While a satellite sits in its dispenser, a plunger in a corner foot must be held pressed by the floor and keep a switch open. On release it comes out and lets the switch close.

Datum: the foot's end face; heights into the body, in mm.

- Foot: hard-anodised aluminium, from 0 to 6.5, with a bore of 2.1.
- Upper guide: bare aluminium, with a bore of 2.1 from 14.2 to 16.2.
- Pressed, the plunger is flush with the foot, and its inner end holds the switch's button at 17.0. The switch closes after 1.6 of travel.
- Travel is 2.5; the plunger must not fall out.
- Spring: 3.2 outside, 2.6 inside, seated under the upper guide. It pushes with 2.1 N pressed and 0.9 N out.
- Free room round the plunger between the guides: 4.6 diameter.
- Launch: 42 g. Vacuum, no oil.
- Four a year.

Flush at one end and at the button at the other, the rod is 17 mm long. At 2.0 mm in diameter it has 0.1 mm of play in both bores.

One collar does two jobs. Its lower face stands at 9.0 when the rod is pressed, so it meets the foot at 6.5 after exactly 2.5 mm and keeps the rod in. Its upper face carries the spring. At 3.4 mm in diameter it covers the 3.2 mm spring fully and stays 0.6 mm clear of its surroundings.

The rod weighs 0.47 g. At 42 g that is 0.2 N, well under the spring's 2.1 N, so vibration cannot lift it off the dispenser's floor.

Fully out, only the chamfered tip is left in the upper guide, and the 6.5 mm bore in the foot keeps the rod straight. The 0.3 mm chamfers let it find its way back.

It is turned from 303 stainless and passivated, which runs dry against the foot's hard anodising. The upper guide is specified as bare aluminium, on which stainless can gall in vacuum and hold the rod in. Its designer is therefore asked to have that guide hard-anodised too before the rod is fitted, with its bore still 2.1 mm after coating. The 2.0 mm rod then keeps its 0.1 mm of play there and runs dry in both bores.

The part in build123d (millimetres):

```python
"""Separation rod."""

from build123d import *

FOOT = 6.5
ROD_D = 2
ROD_LENGTH = 17
ROD_TRAVEL = 2.5
ROD_COLLAR = 3.4
COLLAR_Z = FOOT + ROD_TRAVEL
SEPARATION_ROD = [(0, 0), (ROD_D / 2 - 0.3, 0), (ROD_D / 2, 0.3), (ROD_D / 2, COLLAR_Z), (ROD_COLLAR / 2, COLLAR_Z), (ROD_COLLAR / 2, COLLAR_Z + 1), (ROD_D / 2, COLLAR_Z + 1), (ROD_D / 2, ROD_LENGTH - 0.3), (ROD_D / 2 - 0.3, ROD_LENGTH), (0, ROD_LENGTH)]
profile = SEPARATION_ROD

with BuildPart() as part:
    with BuildSketch(Plane.XZ):
        Polygon(*profile, align=None)
    revolve(axis=Axis.Z)

result = part.part
```
